Hang a gearmotor under the platform of a small wheeled robot so that its toothed belt can be tightened. Taking the motor's axis as datum, the platform's underside lies 24 mm above and the floor 50 mm below. The platform has M4 threads 33 mm to either side of the axis and 4 mm from the motor's mounting face, toward the belt, reached from below. The motor weighs 0.7 kg, is 42 mm across and has a 28 mm centring boss and three M4 threads on a 35 mm circle, one of them straight above the axis. The belt runs level to an axle 63 mm away, its middle 20 mm from the motor's mounting face, and pulls up to 251 N. It needs 3 mm of adjustment. Two brackets a year, used indoors.

The motor's position matters most here, so I mill the bracket from 6061 rather than fold it: the boss bore and the top face then come from one block. It is a plate 8 mm thick and 48 mm wide, with a 28 mm bore and three clearance holes for the motor.

At the top two ears, 9 mm thick, spread to 80 mm. Each has a slot for an M4 screw that lets the whole bracket slide 3 mm along the belt. The motor stays centred in its round bore while it is tensioned.

The belt's pull, 24 mm below the platform, and 4 N m of motor torque together load a screw with about (6 + 4) / 0.066 = 152 N. At the ear's root, 9 mm away, that gives 13 MPa. The inner corners have a 3.3 mm radius, which still clears the screw heads. The lower corners are cut off at 12 mm, and the bracket ends 26 mm above the floor.

The part in build123d (millimetres):

```python
"""Motor bracket."""

import math
from collections import namedtuple
from build123d import *

PLATE_T = 7.94
LINK_T = 8
CLEAR = {2.5: 2.9, 3: 3.4, 4: 4.5, 5: 5.5}
LEAD_IN = 0.5
PLATFORM_TOP = 82
PLATFORM_LOW = PLATFORM_TOP - PLATE_T
WHEEL_D = 100
MOTOR_BRACKET_W = 48
BRACKET_EARS = (80, 9)
BRACKET_SLOTS = 66
Motor = namedtuple("Motor", "d length boss circle screw shaft stub encoder brake")  # brake: diameter and length
GEARMOTOR = Motor(42, 120, 28, 35, 4, 12, 29, 12, (31, 24))
BELT_TRAVEL = 3
X, Y, Z = Vector(1, 0, 0), Vector(0, 1, 0), Vector(0, 0, 1)
SIDES = (-1, 1)


def frame(origin, z=Z, x=None):
    """The place at origin whose z and x axes point as given."""
    z = Vector(z)
    return Plane(origin, x_dir=x or (Y if abs(z.X) > 0.9 else X - z * z.X), z_dir=z).location


def polar(r, angle):
    return r * math.cos(math.radians(angle)), r * math.sin(math.radians(angle))


def circle_of(d, count, first=None):
    return [polar(d / 2, (180 / count if first is None else first) + 360 * k / count) for k in range(count)]


def grid(dx, dy, at=(0, 0)):
    return [(at[0] + i * dx / 2, at[1] + j * dy / 2) for i in (SIDES if dx else (0,)) for j in (SIDES if dy else (0,))]


def mirrored(half):
    """A whole outline from its half on the +x side."""
    return half + [(-x, y) for x, y in half[::-1] if x]


def holes(d, at):
    with Locations(*at):
        Hole(d / 2)


def turned(outline, on=Location(), mode=Mode.ADD):
    """Revolves an outline of (radius, z) about z."""
    add(on * Solid.revolve(Face(Wire.make_polygon([(r, 0, z) for r, z in outline])), 360, Axis.Z), mode=mode)


def pilot(d, z0, z1, at=(0, 0)):
    """An H7 bore through a plate, with a lead-in at both ends."""
    r = d / 2
    turned([(0, z0), (r + LEAD_IN, z0), (r, z0 + LEAD_IN), (r, z1 - LEAD_IN), (r + LEAD_IN, z1), (0, z1)], Pos(*at), Mode.SUBTRACT)


def motor_seat(m, t, at=(0, 0), turn=0):
    pilot(m.boss, -t / 2, t / 2, at)
    holes(CLEAR[m.screw], [(at[0] + x, at[1] + y) for x, y in circle_of(m.circle, 3, turn)])


def outline(points, radius=0):
    wire = Wire.make_polygon([(*p, 0) for p in points])
    face = Face(wire.fillet_2d(radius, wire.vertices()) if radius else wire)
    return face if face.normal_at().Z > 0 else -face


HANG = PLATFORM_LOW - WHEEL_D / 2  # from the axle's line up to the platform
UPRIGHT = frame((0, 0, 0), Y)


def bracket_slots():
    with BuildSketch(Plane(UPRIGHT), mode=Mode.PRIVATE) as s:
        with Locations(*grid(BRACKET_SLOTS, 0)):
            SlotCenterToCenter(BELT_TRAVEL, CLEAR[4])
    return s.sketch


w, (ears, ear_t) = MOTOR_BRACKET_W / 2, BRACKET_EARS
with BuildPart() as p:
    with BuildSketch() as s:
        add(outline(mirrored([(w - 12, -w), (w, 12 - w), (w, HANG - ear_t), (ears / 2, HANG - ear_t), (ears / 2, HANG)])))
        fillet([s.vertices().sort_by_distance((k * w, HANG - ear_t))[0] for k in SIDES], 3.3)
    extrude(amount=LINK_T / 2, both=True)
    motor_seat(GEARMOTOR, LINK_T, turn=90)
    extrude(bracket_slots(), HANG, dir=Y, mode=Mode.SUBTRACT)  # belt tension

result = p.part
```
